When a drive of a robot arm overruns, the moving link must run against a solid post that stands in a casting, in a round socket of 35 mm bore and 44 mm depth with an M8 thread in its floor. The striking part covers everything from 12 mm above the socket's mouth outward and pushes sideways with up to 38.4 kN; a bought polyurethane sleeve, 34 mm long with a 34 mm bore, is stretched over the free end to soften the blow. In a full-speed crash the post may bend, but it must then be quick to replace; each arm has four, which makes 800 a year.

The sleeve sets what stands out: 34 mm plus a little clearance is 36 mm, so the pin is 80 mm long. The push then centres 24 mm above the mouth. At 34.9 mm diameter with a 9 mm hole, 38.4 kN × 24 mm / 4,155 mm³ gives 222 MPa, which C45 bears without yielding. Harder steel might snap in a crash, where C45 bends.

The 0.1 mm of play in the socket lets the pin drop in by hand. One M8 screw down its middle holds it, with the head's seat sunk 14 mm deep, so that the head stays below the pin's end face. A bent pin comes out once that screw is undone.

Everything is round about one axis, so it is turned, drilled and parted from bar. Both ends have 1 mm chamfers, which lead the pin into its socket and the sleeve onto the pin.

The part in build123d (millimetres):

```python
"""Stop pin. z = 0 is the end that stands on the socket's floor; the socket's mouth lies at z = 44."""

import math
from dataclasses import dataclass
from build123d import *

WIDE_PLAY = 0.1
CLEARANCE = {3: 3.4, 4: 4.5, 5: 5.5, 6: 6.6, 8: 9, 10: 11, 12: 13.5, 16: 17.5, 20: 22}
COUNTERBORE = {4: 8, 5: 10, 6: 11, 8: 14.5, 10: 17.5, 12: 20, 16: 26}
POINT = 118  # drills for blind holes
HARD_WASHER = (15, 8.4, 1.6)  # ISO 7092 for M8: across, bore, thick; this pin takes none


def facing(normal, x=0.0, y=0.0, z=0.0):
    """The plane through a point that looks along an axis."""
    way = {"+X": (1, 0, 0), "-X": (-1, 0, 0), "+Y": (0, 1, 0), "-Y": (0, -1, 0), "+Z": (0, 0, 1), "-Z": (0, 0, -1)}[normal]
    return Plane(origin=(x, y, z), x_dir=(0, 1, 0) if "X" in normal else (1, 0, 0), z_dir=way)


@dataclass(frozen=True)
class Holes:
    """Like holes at points of a plane that looks out of the metal."""
    on: Plane
    at: list
    d: float
    depth: float
    blind: bool = False
    m: int = 0  # the screw that it takes
    thread: float = 0  # tapped so deep
    sunk: float = 0  # counterbored so deep
    reamed: bool = False
    fine: float = 0  # the pitch, if it isn't the coarse one
    washer: bool = False  # the counterbore takes one

    @property
    def counterbore(self):
        return HARD_WASHER[0] + 1 if self.washer else COUNTERBORE[self.m]

    def places(self, lift=0.0):
        """Where a screw's head or a pin stands."""
        return [self.on.location * Pos(x, y, lift - self.sunk) for x, y in self.at]

    def seen_from(self, plane):
        """The same pattern on another plane."""
        return [tuple(plane.to_local_coords(self.on.from_local_coords(p)))[:2] for p in self.at]


def clear(on, at, m, depth, sunk=0, washer=False):
    return Holes(on, at, CLEARANCE[m], depth, m=m, sunk=sunk, washer=washer)


@dataclass(frozen=True)
class Seat:
    """A round recess in a plane, open upward for over. With no depth it is a spot face."""
    on: Plane
    d: float
    depth: float = 0
    over: float = 0
    lead: float = 0


@dataclass(frozen=True)
class Pocket:
    """The same with straight sides and round corners."""
    on: Plane
    size: tuple
    r: float
    depth: float = 0
    over: float = 0


def outline(points, plane=Plane.XZ):
    """A closed polygon; on XZ it is the half section of a turned piece."""
    with BuildSketch(plane) as sketch:
        with BuildLine():
            Polyline(*points, close=True)
        make_face()
    return sketch.sketch


def turned(points):
    with BuildPart() as part:
        revolve(outline(points), Axis.Z)
    return part.part


def tool_for(feature):
    """The metal that one feature takes away, about the origin."""
    if isinstance(feature, Pocket):
        with BuildPart() as room:
            with BuildSketch(Plane.XY.offset(-feature.depth)):
                RectangleRounded(*feature.size, feature.r)
            extrude(amount=feature.depth + feature.over)
        return room.part
    r = feature.d / 2
    if isinstance(feature, Seat):
        mouth = r + feature.lead
        side = [(mouth, feature.over), (mouth, 0), (r, -feature.lead)] if feature.lead else [(r, feature.over)]
        return turned([(0, feature.over), *dict.fromkeys(side), (r, -feature.depth), (0, -feature.depth)])
    side = [(r, 0), (r, -feature.depth)]
    if feature.thread:
        side = [(feature.m / 2, 0), (feature.m / 2, -feature.thread)] + [(r, -feature.thread), (r, -feature.depth)] * (feature.depth > feature.thread)
    if feature.sunk:
        side = [(feature.counterbore / 2, 0), (feature.counterbore / 2, -feature.sunk), (r, -feature.sunk), (r, -feature.depth)]
    tip = feature.blind * r / math.tan(math.radians(POINT / 2))
    return turned([(0, 0), *side, (0, -feature.depth - tip)])


def machine(*features):
    """Cuts the features from the part that is being built."""
    tools = []
    for feature in features:
        tool = tool_for(feature)
        tools += [feature.on.location * Pos(*at) * tool for at in (feature.at if isinstance(feature, Holes) else [(0, 0)])]
    add(tools, mode=Mode.SUBTRACT)


STOP_PIN = (35, 80)
STOP_PIN_R = (STOP_PIN[0] - WIDE_PLAY) / 2
STOP_PIN_OUTSIDE = [(STOP_PIN_R - 1, 0), (STOP_PIN_R, 1), (STOP_PIN_R, STOP_PIN[1] - 1), (STOP_PIN_R - 1, STOP_PIN[1])]
STOP_PIN_HOLE = clear(facing("+Z", z=STOP_PIN[1]), [(0, 0)], 8, STOP_PIN[1], sunk=14)

with BuildPart() as pin:
    revolve(outline([(0, 0), *STOP_PIN_OUTSIDE, (0, STOP_PIN[1])]), Axis.Z)
    machine(STOP_PIN_HOLE)

result = pin.part
```
